Where the belly armour of a robot narrows toward the legs, a small raised block should fill the corner on her right side. From the body's middle and the floor, its space is bounded by a plate edge from x −40, height 966 to x −18, height 930, by a guard whose side is at x −17 up to height 925, and by a shell joint from x −12, height 888 to x −135, height 1,078. The shell beneath has level sections |x/a|^2.4 + |y/b|^2.4 = 1, with a and b of 150 and 62 mm at 905 and 152 and 79 at 945. It carries nothing, gets the odd knock indoors, and is made 50 times a year.

Three lines bound a slanting gap, so the block is a four-sided one whose long sides run with them. Its corners lie at x −30, height 946; −43, 940; −31, 921; and −21, 927. This leaves roughly 2 to 4 mm of shell showing along the plate and the joint, so paint edges don't rub and small errors in placing don't show. Corners are rounded by 3 mm.

It stands 6 mm proud, measured front to back, so that something so small still reads as a block.

The shell falls back by about 17 mm over 40 mm of height here. A flat-backed block would rock and show a gap, so its back copies the shell, less 0.12 mm for glue. Sintered PA12 gives that shape without tooling. The block is solid, painted silver and bonded over its whole back.

The part in FreeCAD (millimetres):

```python
"""Right groin stud."""

import math
import FreeCAD as App
import Part
from FreeCAD import Vector

BOND = 0.12  # glue line under a plate
PELVIS = ((884, -150, 150, -42, 50, 2.4), (905, -150, 150, -62, 74, 2.4), (945, -152, 152, -79, 94, 2.4), (1000, -152, 152, -86, 100, 2.4), (1050, -143, 143, -84, 88, 2.4),
          (1100, -123, 123, -77, 71, 2.4), (1140, -105, 105, -72, 64, 2.4), (1163, -102, 102, -72, 63, 2.4))
GROIN_STUD = ((30, 946), (43, 940), (31, 921), (21, 927))
Y = Vector(0, 1, 0)


def accumulate(steps):
    """The running total of steps, from 0."""
    marks = [0]
    for step in steps:
        marks.append(marks[-1] + step)
    return marks


def interval(marks, s):
    """The index of the last mark that is not past s."""
    return sum(m <= s for m in marks) - 1


def arch(z, x0, x1, y0, y1, n, count=12):
    """Points at even steps round the front half of a section. n: 2 an ellipse, 3 full, 6 nearly square."""
    turns = [k * math.pi / 200 for k in range(201)]
    fine = [Vector((x0 + x1) / 2 + (x1 - x0) / 2 * math.copysign(abs(math.cos(t)) ** (2 / n), math.cos(t)), y0 * math.sin(t) ** (2 / n) if 0 < k < 200 else 0, z)
            for k, t in enumerate(turns)]
    run = accumulate([(b - a).Length for a, b in zip(fine, fine[1:])])
    points = [fine[0]]
    for k in range(1, count):
        s = run[-1] * k / count
        i = interval(run, s)
        points.append(fine[i] + (fine[i + 1] - fine[i]) * ((s - run[i]) / (run[i + 1] - run[i])))
    return points + [fine[-1]]


def spline(points):
    """The curve through an arch's points, square to the middle plane at both ends."""
    last = len(points) - 1
    step = ((points[1] - points[0]).Length + (points[-1] - points[-2]).Length) / 2
    # Cubic with a knot at each point: solve for the poles between the end tangents
    ahead = [(points[0] - Y * (step / 3), 0)]
    for k in range(1, last):
        before = 1 / 4 if k == 1 else 1 / 6
        after = 1 / 4 if k == last - 1 else 1 / 6
        d, e = ahead[-1]
        pivot = 1 - before - after - before * e
        ahead.append(((points[k] - d * before) * (1 / pivot), after / pivot))
    poles = [points[-1], points[-1] - Y * (step / 3)]
    for d, e in reversed(ahead):
        poles.append(d - poles[-1] * e)
    poles.append(points[0])
    poles.reverse()
    bspline = Part.BSplineCurve()
    bspline.buildFromPolesMultsKnots(poles, [4] + [1] * (last - 1) + [4], [float(k) for k in range(last + 1)], False, 3)
    return bspline.toShape()


def curve(rows, steps):
    """A smooth curve through rows that never overshoots them: a function of the way along it."""
    marks = accumulate(steps)
    rates = [[(v - u) / h for u, v in zip(a, b)] for a, b, h in zip(rows, rows[1:], steps)]
    slopes = [rates[0], *([2 * p * q / (p + q) if p * q > 0 else 0 for p, q in zip(a, b)] for a, b in zip(rates, rates[1:])), rates[-1]]

    def at(s):
        k = min(max(interval(marks, s), 0), len(steps) - 1)
        t, h = min(max((s - marks[k]) / steps[k], 0), 1), steps[k]
        return [(1 + 2 * t) * (1 - t) ** 2 * a + t * (1 - t) ** 2 * h * p + t * t * (3 - 2 * t) * b + t * t * (t - 1) * h * q for a, b, p, q in zip(rows[k], rows[k + 1], slopes[k], slopes[k + 1])]
    return at


def even(rows, count):
    """Rows at even steps along the body's outline: a loft through uneven sections bulges."""
    steps = [math.hypot(b[0] - a[0], max(abs(v - u) for u, v in zip(a[1:5], b[1:5]))) for a, b in zip(rows, rows[1:])]
    along = curve(rows, steps)
    return [along(k * sum(steps) / (count - 1)) for k in range(count)]


def half(rows):
    """The front half of a smooth upright solid through rows (z, x0, x1, y0, y1, n), widest at y = 0."""
    wires = []
    for row in even(rows, 2 * len(rows) + 2):
        points = arch(*row)
        wires.append(Part.Wire([spline(points), Part.makeLine(points[-1], points[0])]))
    return Part.makeLoft(wires, True, False, False, 8)


def patch(solid, points, thick, r=4, lift=BOND):
    """An armour plate that lies on a body's front half: its outline as seen from the front."""
    corners = [Vector(x, 0, z) for x, z in points]
    prism = Part.Face(Part.makePolygon(corners + corners[:1])).extrude(Vector(0, -200, 0))
    prism = prism.makeFillet(r, [e for e in prism.Edges if e.BoundBox.YLength > 100])
    core = solid.translated(Y * -(lift + thick)).common(prism)
    plate = core.cut(solid.translated(Y * -lift))
    return min(plate.Solids, key=lambda s: s.CenterOfMass.y)


part = patch(half(PELVIS), GROIN_STUD, 6, 3)

result = part.mirror(Vector(0, 0, 0), Vector(1, 0, 0))
Part.show(result)
```
